All lines of a paint atomizer part at one face, and this piece holds the robot's half of them. Datum is the steel tool flange's face and axis.

- Flange: 65 mm bore, M104 × 2 thread outside. A 6 mm dowel of glass-epoxy stands 28 mm out of it, 41 mm from the axis, and goes on into the atomizer.
- Behind: a plastic cup in the flange's bore, 60.6 mm inside, which this piece has to close.
- Lines: eleven press-in nipples with 8 mm bodies, one of them for a light fibre, and one of 10 mm, all 15 mm long. In the centre, a high-voltage socket, 27 mm across, with a collar 30 × 2 mm that must end flush.
- Ahead: the atomizer's flat face. Its union nut, M104 × 2, slides over this piece.

The atomizer is charged to 100 kV, so no metal may reach forward from the flange. Paint arrives at up to 16 bar. We need 300 yearly.

High voltage and solvent together point to acetal. The piece is round, so it is turned from bar and then drilled.

The nipples are 15 mm long, and so is the plate where they sit: a 10 mm disc on the flange, and a 5 mm spigot behind it, 60.7 mm across, pressed into the cup to close it. The disc is 101.4 mm across. The union nut's thread has a core of 101.8 mm and just passes.

Twelve ports stand every 30° on a 23.5 mm radius. That leaves 4 mm between 8 mm holes, and 3 mm beside the 10 mm one. At 16 bar a port pushes with 1.6 × 50 = 80 N, which a press fit can hold. The centre bore is 27 mm, with a 2 mm recess for the socket's collar.

Three M5 screws sit at 40.5 mm, outside the cup, in counterbores 5.5 mm deep, so their heads stay below the parting face. They have to be plastic, like the plate. A 6 mm hole lets the dowel through.

The model, in build123d:

```python
"""Port plate."""

import math
from collections import namedtuple
from functools import cache
from build123d import *

def sin(degrees):
    return math.sin(math.radians(degrees))


def cos(degrees):
    return math.cos(math.radians(degrees))


def tan(degrees):
    return math.tan(math.radians(degrees))


A2_Y, A2_Z = -180, 890
ARM_LENGTH = 1250
A4_Z = 275  # above axis 3
A5_Y = -1378  # where axis 5 crosses axis 4
WRIST_BEND, WRIST_STEP = 50, 73  # tilt of axis 5, and its length between axes 4 and 6
A2_POSE = 24
A3_POSE = 8
UNION_THREAD = (104, 2, 75, 86)
TOOL_Z = 88  # face of the tool flange
PLATE_SPAN = (83, 98)
PORT_R = 23.5
NIPPLE_D = 8
PORTS = {"paint": 6, "solvent": 6, "needle": 4, "drive": 8, "rinse": 4, "shaping": 8, "fibre": 3, "brake": 6, "bearing": 6, "drain": 4, "dump": 6, "exhaust": 0}  # round the plate, with their hoses
EXHAUST_D = 10
CUP_R = 30.3
HV_D = 27
HV_COLLAR = (30, 2)  # of plug and socket, sunk in the parting faces, so each holds the other in
DOWEL_AT, DOWEL_LEAD = (0, 41), 18  # it clocks the atomizer 6 before the union nut catches
WORLD = Location()
ARM = Pos(0, A2_Y, A2_Z) * Rot(A2_POSE, 0, 0)
FORE = ARM * Pos(0, 0, ARM_LENGTH) * Rot(A3_POSE, 0, 0)
W4 = FORE * Pos(0, A5_Y, A4_Z) * Rot(90, 0, 0)
W5 = W4 * Rot(WRIST_BEND, 0, 0)
STEP = Pos(0, 0, WRIST_STEP) * Rot(-WRIST_BEND, 0, 0)  # axis 6 as seen from axis 5
W6 = W5 * STEP
UP = (0, 0, 1)
DOWN = (0, 0, -1)
CUT = Mode.SUBTRACT


def polar(radius, count, z=0, start=0):
    return [(radius * cos(start + k * 360 / count), radius * sin(start + k * 360 / count), z) for k in range(count)]


def outline(points):
    """A face from corners (x, y), or (x, y, radius) where they are rounded."""
    face = Face(Wire.make_polygon([p[:2] for p in points]))
    for p in points:
        if len(p) > 2:
            face = face.fillet_2d(p[2], [min(face.vertices(), key=lambda v: math.hypot(v.X - p[0], v.Y - p[1]))])
    return face


def prism(face, span, plane=Plane.XY):
    """The face, drawn on the plane, between two heights over it."""
    return Solid.extrude(plane.offset(span[0]) * face, plane.z_dir * (span[1] - span[0]))


def broken(profile, size=0.5):
    """A lathe profile (r, z) with its outside corners chamfered; a third number gives a corner its own chamfer."""
    area = sum(a[0] * b[1] - b[0] * a[1] for a, b in zip(profile, profile[1:] + profile[:1]))
    points = []
    for before, here, after in zip(profile[-1:] + profile[:-1], profile, profile[1:] + profile[:1]):
        back, on = Vector(before[:2]) - Vector(here[:2]), Vector(after[:2]) - Vector(here[:2])
        square = abs(back.normalized().dot(on.normalized())) < 0.05 and on.cross(back).Z * area > 0
        cut = here[2] if len(here) > 2 else size * (square and here[0] > 0 and min(back.length, on.length) >= 1.9)
        points += [tuple(Vector(here[:2]) + way.normalized() * cut)[:2] for way in (back, on)] if cut else [here[:2]]
    return points


def section(profile, size=0.5):
    """The half section of a turned piece, on the XZ plane."""
    return Plane.XZ * Face(Wire.make_polygon(broken(profile, size)))


def turned(profile, size=0):
    return Solid.revolve(section(profile, size), 360, Axis.Z)


def ring(inner, outer, z0, z1):
    return [(inner, z0), (outer, z0), (outer, z1), (inner, z1)]


PITCHES = {3: 0.5, 4: 0.7, 5: 0.8, 6: 1, 8: 1.25, 10: 1.5, 12: 1.75, 16: 2, 20: 2.5}
TAP_DRILLS = {3: 2.5, 4: 3.3, 5: 4.2, 6: 5, 8: 6.8, 10: 8.5, 12: 10.2, 16: 14, 20: 17.5}
CLEARANCES = {3: 3.4, 4: 4.5, 5: 5.5, 6: 6.6, 8: 9, 10: 11, 12: 13.5, 16: 17.5}
COUNTERBORES = {3: 6.5, 4: 8, 5: 10, 6: 11, 8: 15, 10: 18, 12: 20, 16: 26}
CAP_HEADS = {3: (5.5, 2.5), 4: (7, 3), 5: (8.5, 4), 6: (10, 5), 8: (13, 6), 10: (16, 8), 12: (18, 10), 16: (24, 14)}  # diameter, key
BUTTON_HEADS = {4: (7.6, 2.5), 5: (9.5, 3), 6: (10.5, 4)}
WASHERS = {6: (6.4, 12, 1.6), 12: (13, 24, 2.5), 16: (17, 30, 3)}  # ISO 7089
Hole = namedtuple("Hole", "at along d depth kind tap thread", defaults=(0, 0))  # kind: through, blind, flat or reamed


def hole(at, along, d, depth, kind="through", tap=0, thread=0):
    return Hole(Vector(at), Vector(along).normalized(), d, depth, kind, tap, thread)


def tapped(at, along, size, thread, through=False):
    return hole(at, along, TAP_DRILLS[size], thread if through else thread + 2 * PITCHES[size], "through" if through else "blind", size, thread)


def drill(holes, lead=1.5):
    """Cuts the holes from the piece being built."""
    tools = []
    for h in holes:
        r, end = h.d / 2, h.depth + lead * (h.kind == "through")
        rim = [(h.tap / 2, -lead), (h.tap / 2, end if h.kind == "through" else h.thread), (r, h.thread)] if h.tap else [(r, -lead)]
        rim = rim[:2] if h.tap and h.kind == "through" else [*rim, (r, end)]
        tools.append(Location(Plane(h.at, z_dir=h.along)) * turned([(0, -lead), *rim, (0, end + r * tan(31) * (h.kind in ("blind", "reamed")))]))
    for kind in (True, False):
        if some := [t for t, h in zip(tools, holes) if (h.kind == "flat") == kind]:
            add(some, mode=CUT)


def seen(frame, point, way, own):
    """A point and a direction of one frame, in the coordinates of another."""
    move = own.inverse() * frame
    at = (move * Pos(*point)).position
    return at, ((move * Pos(Vector(point) + Vector(way))).position - at).normalized()


class Screws:
    """Screws of one size. points: where the heads or their washers bear; way: out of the work; grip: from there to the thread; sunk: depth of the counterbore; grade: their class, or their plastic."""

    def __init__(self, frames, way, points, size, length, grip, sunk=0, head="ISO4762", seat=None, washer=False, grade=""):
        self.grade = grade
        self.size, self.length, self.grip, self.sunk, self.head, self.seat = size, length, grip, sunk, head, seat or COUNTERBORES[size]
        frames = frames if isinstance(frames, list) else [frames]
        self.each, self.washer = len(points), WASHERS[size][2] if washer else 0
        self.seats = [seen(frame, point, way, WORLD) for frame in frames for point in points]

    def local(self, own, sets):
        return [seen(WORLD, at, way, own) for k, (at, way) in enumerate(self.seats) if sets is None or k // self.each in sets]

    def clear(self, own=WORLD, sets=None, depth=None):
        seats = self.local(own, sets)
        bores = [hole(at + way * self.sunk, -way, self.seat, self.sunk, "flat") for at, way in seats if self.sunk]
        return [hole(at + way * self.sunk, -way, CLEARANCES[self.size], (depth or self.grip) + self.sunk) for at, way in seats] + bores

    def passing(self, own, start, depth, sets=None, d=None):
        return [hole(at - way * start, -way, d or CLEARANCES[self.size], depth) for at, way in self.local(own, sets)]

    def tapped(self, own=WORLD, sets=None, through=None, deep=None):
        thread = through or deep or math.ceil(self.length - self.washer - self.grip + 2 * PITCHES[self.size])
        return [tapped(at - way * self.grip, -way, self.size, thread, bool(through)) for at, way in self.local(own, sets)]

    def copies(self):
        return [Location(Plane(at + way * self.washer, z_dir=way)) * make_screw(self.head, self.size, self.length) for at, way in self.seats]

    def washers(self):
        return [Location(Plane(at, z_dir=way)) * make_sleeve(*WASHERS[self.size]) for at, way in self.seats]


class Dowels:
    """Dowel pins across a joint face; way points into the piece that slides on."""

    def __init__(self, frames, way, points, d, length, proud):
        self.d, self.length, self.proud = d, length, proud
        self.seats = [seen(frame, point, way, WORLD) for frame in (frames if isinstance(frames, list) else [frames]) for point in points]

    def pressed(self, own=WORLD):
        return [hole(*seen(WORLD, at, -way, own), self.d - 0.02, self.length - self.proud + 2, "reamed") for at, way in self.seats]

    def slipped(self, own=WORLD):
        return [hole(*seen(WORLD, at, way, own), self.d + 0.03, self.proud + 2, "reamed") for at, way in self.seats]

    def passing(self, own, depth, play=0.03):
        """Holes right through a piece of that depth, from its far side."""
        return [hole(*seen(WORLD, at + way * depth, -way, own), round(self.d + play, 2), depth) for at, way in self.seats]

    def copies(self):
        return [Location(Plane(at - way * (self.length - self.proud), z_dir=way)) * make_dowel(self.d, self.length) for at, way in self.seats]


def hexagon(flats, z):
    return prism(outline([p[:2] for p in polar(flats / 2 / cos(30), 6)]), z)


@cache
def make_screw(head, size, length):
    d, key = (CAP_HEADS if head == "ISO4762" else BUTTON_HEADS)[size]
    high, tip = size if head == "ISO4762" else 0.55 * size, min(0.12 * size, 0.6)
    top = [(d / 2, 0.9 * high), (d / 2 - 0.09 * high, high)] if head == "ISO4762" else [(d / 2, 0.15 * high), (0.45 * d, 0.4 * high), (0.62 * key, high)]
    with BuildPart() as screw:
        revolve(section([(0, -length), (size / 2 - tip, -length), (size / 2, tip - length), (size / 2, 0), (d / 2, 0), *top, (0, high)], 0), Axis.Z)
        add(hexagon(key, (0.45 * high, high + 1)), mode=CUT)
    return screw.part


@cache
def make_dowel(d, length):
    with BuildPart() as dowel:
        revolve(section(ring(0, d / 2, 0, length), d / 10), Axis.Z)
    return dowel.part


INSULATOR = "PPS-GF40"  # no metal reaches from the earthed flange towards the turbine
PORT_PLATE_SCREWS = Screws(W6, UP, polar(40.5, 3, PLATE_SPAN[1] - 5.5, 30), 5, 12, PLATE_SPAN[1] - 5.5 - TOOL_Z, 5.5, grade=INSULATOR)
ATOMIZER_DOWEL = Dowels(W6, UP, [(*DOWEL_AT, TOOL_Z)], 6, 36, PLATE_SPAN[1] - TOOL_Z + DOWEL_LEAD)
UNION_R = UNION_THREAD[0] / 2
PORT_SPOTS = {name: at[:2] for name, at in zip(PORTS, polar(PORT_R, len(PORTS)))}


def collar_seat(way):
    """Corners of the recess for a high-voltage collar, from the bore out to the parting face."""
    r, floor = HV_COLLAR[0] / 2 + 0.1, PLATE_SPAN[1] + way * HV_COLLAR[1]
    return [(HV_D / 2, floor, 0.3), (r, floor), (r, PLATE_SPAN[1], 0.3)]


PORT_PLATE = [(HV_D / 2, PLATE_SPAN[0]), (CUP_R + 0.04, PLATE_SPAN[0]), (CUP_R + 0.04, TOOL_Z), (UNION_R - 1.3, TOOL_Z), (UNION_R - 1.3, PLATE_SPAN[1]), *collar_seat(-1)[::-1]]
PORT_PLATE_HOLES = [*PORT_PLATE_SCREWS.clear(W6), *ATOMIZER_DOWEL.passing(W6, PLATE_SPAN[1] - TOOL_Z), *(hole((*at, PLATE_SPAN[1]), DOWN, NIPPLE_D if PORTS[name] else EXHAUST_D, PLATE_SPAN[1] - PLATE_SPAN[0]) for name, at in PORT_SPOTS.items())]


def one(*solids, less=(), holes=()):
    """A bought part from plain solids."""
    with BuildPart() as part:
        for solid in solids:
            add(solid)
        for solid in less:
            add(solid, mode=CUT)
        drill(holes)
    return part.part


def make_sleeve(d, outer, length):
    return one(turned(ring(d / 2, outer / 2, 0, length), 0.3))


with BuildPart() as plate:
    revolve(section(PORT_PLATE), Axis.Z)
    drill(PORT_PLATE_HOLES)

result = plate.part
```
